- Turned by hand to set a feeder's rate; needs 20 N mm through 300 degrees.
- Datum: the knob's axis, at the dial's underside.
- Brass insert: 15 mm diameter, diamond-knurled outside, from 5 to 19 mm up, mouth down; it grips the shaft and must not turn in the knob. An M4 set screw enters it from the side, 10.5 mm up.
- Dial: a ring round the knob's foot, 21 mm bore, 3.2 mm thick.
- Cap: bright disc on top, 18.4 mm diameter, 0.8 mm thick, to sit flush.
- Below: a fixed nut, 14.3 mm across flats, its top 3.2 mm up; a bushing in it ends 3.8 mm up.
- The panel beneath can reach 80 °C.
- 1,200 a year; one small mould is affordable.

Phenolic stands the heat of an 80 °C panel and insulates the hand. It is pressed round the insert in one mould, so the insert needs no glue.

The grip is 22.6 mm across at its foot, 23.7 mm over the ribs, and tapers by 1.2 degrees to leave the mould. Its 32 ribs run along the pull for the same reason. At the rim, 20 N mm is under 2 N of finger force.

Below the grip, a spigot 20.7 mm across fits the dial with 0.15 mm for glue all round. Inside it, a recess 17.5 mm wide and 7 mm deep clears the nut, whose corners are 16.5 mm across. That leaves a wall of about 1.5 mm at the spigot. The top has a 0.8 mm deep seat for the cap, with 3.7 mm of phenolic between it and the insert.

The 4.2 mm way to the set screw runs across the pull, so it is drilled after moulding.

CAD program (build123d, mm):

```python
"""Knob."""

from build123d import *

KNOB_H = 23.5
KNOB_D = 22.6
DRAFT = 1.2
RIBS, RIB_D, RIB_H = 32, 1.3, 18.5
DIAL_H = 3.2
DIAL_BORE = 21
CAP_D, CAP_T, GLUE_GAP = 18.4, 0.8, 0.15
RECESS_D, RECESS_H = 17.5, 7
INSERT_D = 15
INSERT_Z = 5
INSERT_L = 14
SET_SCREW_Z = 10.5
SET_SCREW_HOLE = 4.2
UP = (Align.CENTER, Align.CENTER, Align.MIN)
drilled = True

with BuildPart() as part:
    with BuildSketch(Plane.XY.offset(DIAL_H)):
        Circle(KNOB_D / 2)
    extrude(amount=KNOB_H - DIAL_H, taper=DRAFT)
    fillet(part.edges().sort_by(Axis.Z)[-1], 0.8)
    with Locations((0, 0, DIAL_H)), PolarLocations(KNOB_D / 2, RIBS):
        Cone(RIB_D / 2, RIB_D / 2 - 0.2, 2 * RIB_H, rotation=(0, -DRAFT, 0))
    split(bisect_by=Plane.XY.offset(DIAL_H))
    with BuildSketch(Plane.XY.offset(DIAL_H)):  # spigot for the dial
        Circle(DIAL_BORE / 2 - GLUE_GAP)
    extrude(amount=-DIAL_H, taper=DRAFT)
    with BuildSketch():  # room for the bushing nut
        Circle(RECESS_D / 2)
    extrude(amount=RECESS_H, taper=DRAFT, mode=Mode.SUBTRACT)
    with Locations((0, 0, KNOB_H)):
        Hole(CAP_D / 2 + GLUE_GAP, CAP_T)
    with Locations((0, 0, INSERT_Z)):
        Cylinder(INSERT_D / 2, INSERT_L, align=UP, mode=Mode.SUBTRACT)
    if drilled:
        with BuildSketch(Plane.XZ), Locations((0, SET_SCREW_Z)):
            Circle(SET_SCREW_HOLE / 2)
        extrude(amount=-KNOB_D, mode=Mode.SUBTRACT)

result = part.part
```
